In a mop drive this double gear takes power from a brass worm and passes it to the spindle gear. Heights are from the plane of the worm's axis. The worm is single-start, module 0.6, Ø6 mm at the pitch line and Ø7.2 mm outside; its axis passes 9 mm from this part's. The acetal spindle gear has 40 teeth of module 0.7 with a profile shift of −0.2, lies from 3.1 to 7.3 mm, and its axis is 18.9 mm away. The part runs on a fixed Ø2 mm steel pin between a boss at −1.7 mm and a lid at 7.8 mm. Speed is about 510 rpm, and a jam loads it with 0.07 N m. The case is packed with PTFE grease. Each robot has two such drives, so 400,000 are needed a year.

The distances give the teeth: 20 for the worm side, 14 for the pinion. Both gears are moulded in one piece of acetal, which slides well on brass and on the steel pin, so no joint has to carry the torque. Against the spindle gear acetal runs on acetal, a pair that wears fast when dry, so that mesh needs the grease too.

The worm teeth are straight, not helical. They leave the mould without an unscrewing core, at the price of a small contact area on the worm, which the grease must protect.

The wheel reaches up to 2.2 mm before the pinion begins. There the worm's round body has already narrowed, and the pinion's tips pass it by about 0.4 mm.

The pinion's shift of +0.2 prevents undercut at 14 teeth. A jam puts 0.07/0.0049 = 14 N on it, about 16 MPa at the root.

The part is 9.1 mm long and has 0.2 mm of play at each end. The bore is Ø2.1 mm.

CAD program (build123d, mm):

```python
"""Mop worm wheel. The worm's axis lies in the plane z = 46, so the brief's heights are z - 46."""

from math import acos, cos, degrees, pi, radians, sin, tan
from build123d import *

ADD = Mode.ADD
CUT = Mode.SUBTRACT


def polar(r, angle, centre=(0, 0)):
    return centre[0] + r * cos(radians(angle)), centre[1] + r * sin(radians(angle))


DRAFT = 1.0
BACKLASH = 0.25
GEAR_PIN = 2
WORM_M = 0.6
MOP_SPLIT = 46
MOP_WORM_TEETH = 20
MOP_STAGE = (0.7, 14, 40)
MOP_BEARINGS = (41.5, 54)


def teeth(module, count, shift=0.0):
    """Involute teeth of 20 degrees with backlash, the first one on +x."""
    pitch = module * count / 2
    base, tip, root = pitch * cos(radians(20)), pitch + module * (1 + shift), pitch - module * (1.25 - shift)
    involute = lambda r: tan(acos(min(base / r, 1))) - acos(min(base / r, 1))
    half = lambda r: degrees((module * (pi / 2 + 2 * shift * tan(radians(20))) - BACKLASH * module / 2) / (2 * pitch) + involute(pitch) - involute(r))
    edges, step = [], 360 / count
    for k in range(count):
        up, down = ([polar(r, k * step + s * half(r)) for r in (root, (root + tip) / 2, tip)] for s in (-1, 1))
        edges += [Edge.make_three_point_arc(*up), Edge.make_line(up[2], down[2]), Edge.make_three_point_arc(*down[::-1]), Edge.make_line(down[0], polar(root, (k + 1) * step - half(root)))]
    return Face(Wire(edges))


def lean(height, draft=DRAFT):
    return abs(height) * tan(radians(draft))


def edges_at(shape, level):
    return [e for e in shape.edges() if all(abs(e.position_at(t).Z - level) < 1e-4 for t in (0, 0.4, 1))]


def prism(face, start, end, draft=DRAFT, on=Plane.XY, blend=0.0):
    """A sketch extruded from one level to another; it narrows by the draft on the way, and blend rounds its far edges."""
    way = 1 if end > start else -1
    solid = Solid.extrude(Pos(0, 0, start) * face, (0, 0, end - start))
    if draft:
        walls = [f for f in solid.faces() if abs(f.normal_at().Z) < 0.5]
        solid = solid.draft(walls, Plane((0, 0, start), z_dir=(0, 0, way)), draft)
    if blend:
        solid = solid.fillet(blend, edges_at(solid, end))
    return on.location * solid


def pad(sketches, start, end, draft=DRAFT, mode=ADD, on=Plane.XY, blend=0.0):
    sketches = sketches if isinstance(sketches, list) else [sketches]
    return add([prism(f, start, end, draft, on, blend) for s in sketches for f in s.faces()], mode=mode)


def bosses(places, d, start, end, draft=DRAFT, mode=ADD, on=Plane.XY):
    """Round posts of diameter d at their foot."""
    plane = lambda at: Plane(on.from_local_coords((*at, start)), x_dir=on.x_dir, z_dir=on.z_dir * (1 if end > start else -1))
    high = abs(end - start)
    posts = [Solid.make_cone(d / 2, d / 2 - lean(high, draft), high, plane(at)) if draft else Solid.make_cylinder(d / 2, high, plane(at)) for at in places]
    return add(posts, mode=mode)


def holes(places, d, start, end, draft=0.0, on=Plane.XY):
    return bosses(places, d, start, end, draft, CUT, on)


O = [(0, 0)]

m, pinion, _ = MOP_STAGE
with BuildPart() as gear:
    pad(teeth(WORM_M, MOP_WORM_TEETH), MOP_SPLIT - 1.5, MOP_SPLIT + 2.2, 0)
    pad(teeth(m, pinion, 0.2), MOP_SPLIT + 2.2, MOP_BEARINGS[1] - 0.4, 0)
    holes(O, GEAR_PIN + 0.1, MOP_SPLIT - 3, MOP_BEARINGS[1])

result = gear.part
```
